A three-armed slider moves along the column of a folding lamp. Users often pull one leg alone, which pushes the slider off centre. This part must keep it square so that it never jams.

Datum: the column's axis and the slider plate's lower face.

- Column: 14 mm drawn brass tube.
- Slider plate: 6 mm thick, with a 16 mm bore.
- Drive: one arm alone, pinned 24 mm from the axis and 3 mm above the datum. It slopes at 21° with the stand open and is upright with it folded. Assume friction of 0.24.
- Above the datum, 140 mm is free with the stand folded. The arms' ends swing to 12 mm from the axis.
- Below the datum, a 15.5 mm wide fitting on the column's end comes within 2 mm.
- Travel: 64 mm at each folding. Dry indoor use, no lubricant.
- Quantity: 1,500 a year.

Length is what prevents jamming. An upright arm's push F makes a couple of 24F, which the two ends of the guide resist. Over 36 mm the drag is 2 × 0.24 × 24 / 36 = 0.32 of the push. The 6 mm plate alone would give 1.9 and lock.

The drag is greatest with the stand open. The arm then slopes at 21°, and its line of thrust crosses the axis 12 mm above the datum, within the guide. Both ends bear on the same side of the column, and the drag is 0.24 / tan 21° = 0.63 of the lift, so the slider still moves. Above a friction of 0.38 one arm could not start it, whatever the length.

All of the length goes upward from the plate's lower face, because the column's end fitting comes close below.

The part is turned from brass C260 tube, which can be soldered to the plate. The outside is 15.9 mm, leaving 0.05 mm a side for solder. The bore is reamed to 14.29 mm, for 0.29 mm of play on the column. That leaves a 0.8 mm wall, well inside the arms' swing. Both mouths have a 0.3 mm chamfer, so that no sharp edge scrapes the column.

CAD program (CadQuery, mm):

```python
"""Sleeve. Soldered into the slider plate; its length resists the couple when one arm alone pushes."""

import cadquery as cq

GUIDE_BORE = 25.4 * 9 / 16  # reamed
SLEEVE_D, SLEEVE_L, SLEEVE_LEAD = 15.9, 36, 0.3  # it keeps the slider plate square when one leg alone is moved

sleeve = (
    cq.Workplane("XY")
    .circle(SLEEVE_D / 2)
    .extrude(SLEEVE_L)
    .faces(">Z")
    .workplane()
    .hole(GUIDE_BORE)
    .edges("%CIRCLE")
    .edges(cq.selectors.RadiusNthSelector(0))
    .chamfer(SLEEVE_LEAD)
)

result = sleeve
```
